- Light wells behind a robot's two glowing eyes. Their front edges show as dark rims round the eyes.
- Datum: the head's centre; x sideways, y up, z forward.
- Face: a ball of 80.2 mm radius with two upright ovals, 29.6 x 39.6 mm, at x = ±29, y = 25.5. The head shell behind it has ovals of 30 x 40 mm.
- Lenses: domed, 2.2 mm thick, ovals of about 26 x 36 mm at the front. They are put in from the front and stand 3 mm proud of the 80 mm ball of the head.
- Lamp board: 76 x 38 mm, its front at z = 48. It is screwed to the head between the eyes, at y = 12 and 39, from behind; the head's bosses end at z = 50.
- Each eye's light must stay in its own well.
- Load: a finger press on a lens, 5 N.
- Indoors; 2,000 a year.

Both wells are one piece, so the eyes keep their spacing and need only one tool. A 2 mm bridge joins them and fills the gap between the lamp board and the head's bosses. The board's two screws pass through it, so the cups need no fasteners of their own.

The material is dark grey ABS, injection moulded, which blocks light between the wells and gives the rims their colour. Outside, each cup is 29.6 x 39.6 mm at its foot and narrows slightly forward, so it slides into the face from behind. Its edge follows the face's curve and stands 0.5 mm proud of it.

Inside, the well widens forward for the mould. A ledge shaped to the lens's back takes the glued lens and carries a finger's press to the bridge. About 1.5 mm of rim stays visible. The gate is on the bridge's back, out of sight.

At the back each well reaches x = ±40.6, but the lamp board, centred on x = 0, ends at ±38. A well that is open all over its back leaves a crescent 2.6 mm wide and 21 mm tall, through which light gets into the head and to the other eye. So each well has a floor 2 mm thick, from z = 48 to 50, that closes it from x = ±36 outward and laps the board by 2 mm; the well's core still leaves forward.

The part in CadQuery (millimetres):

```python
"""Eye cups. Two light wells on one bridge; their mouths are the eyes' dark rims."""

import math
import cadquery as cq

SCREW = 2.9
HEAD_R = 80
EYE_X, EYE_Y, EYE_W, EYE_H, EYE_RIM = 29, 25.5, 29, 39, 2
EYE_SCREWS = [(0, 39), (0, 12)]
EYE_PLATE_Z = 48
EYE_DOME, EYE_PROUD, EYE_WALL = 45, 3, 2.2
FLOOR_X, FLOOR = 36, 2  # each well is shut at the back from here outward, as the lamp board ends at 38; the floor's thickness


def tan(angle):
    return math.tan(math.radians(angle))


def ball(radius, centre=(0, 0, 0)):
    return cq.Workplane("XZ", origin=centre).sphere(radius)


def eye_oval(side, inset, z0, z1, draft=0):
    end = inset + abs(z1 - z0) * tan(draft)
    return (
        cq.Workplane("XY", origin=(side * EYE_X, EYE_Y, z0))
        .ellipse(EYE_W / 2 - inset, EYE_H / 2 - inset)
        .workplane(offset=z1 - z0)
        .ellipse(EYE_W / 2 - end, EYE_H / 2 - end)
        .loft(ruled=True)
    )


def eye_ball(side, inset=0):
    """The dome of an eye, which looks straight out from the head's centre."""
    way = cq.Vector(side * EYE_X, EYE_Y, math.sqrt(HEAD_R ** 2 - EYE_X ** 2 - EYE_Y ** 2)).normalized()
    return ball(EYE_DOME - inset, (way * (HEAD_R + EYE_PROUD - EYE_DOME)).toTuple())


def well_floor(side):
    """What is left standing at a well's back, beside the lamp board; it begins 1 behind the well, for a clean cut."""
    x0, x1 = sorted((side * FLOOR_X, side * (EYE_X + EYE_W / 2)))
    return cq.Workplane("XY", origin=(x0, EYE_Y - EYE_H / 2, EYE_PLATE_Z - 1)).box(
        x1 - x0, EYE_H, FLOOR + 1, centered=False
    )


cups = (
    cq.Workplane("XY", origin=(0, 0, EYE_PLATE_Z))
    .moveTo(0, EYE_Y)
    .rect(2 * EYE_X, EYE_H - 3)
    .pushPoints(EYE_SCREWS)
    .circle((SCREW + 0.4) / 2)
    .extrude(2)
)
for side in (1, -1):
    cups = (
        cups.union(eye_oval(side, -0.3, EYE_PLATE_Z, HEAD_R + 5, 0.6).intersect(ball(HEAD_R + 0.7)))
        .cut(eye_oval(side, EYE_RIM + 0.9, EYE_PLATE_Z, HEAD_R + 5, -0.7).cut(well_floor(side)))
        .cut(eye_oval(side, EYE_RIM - 0.3, EYE_PLATE_Z + 3, HEAD_R + 5, -0.7).cut(eye_ball(side, EYE_WALL)))  # the lens's seat
    )

result = cups
```
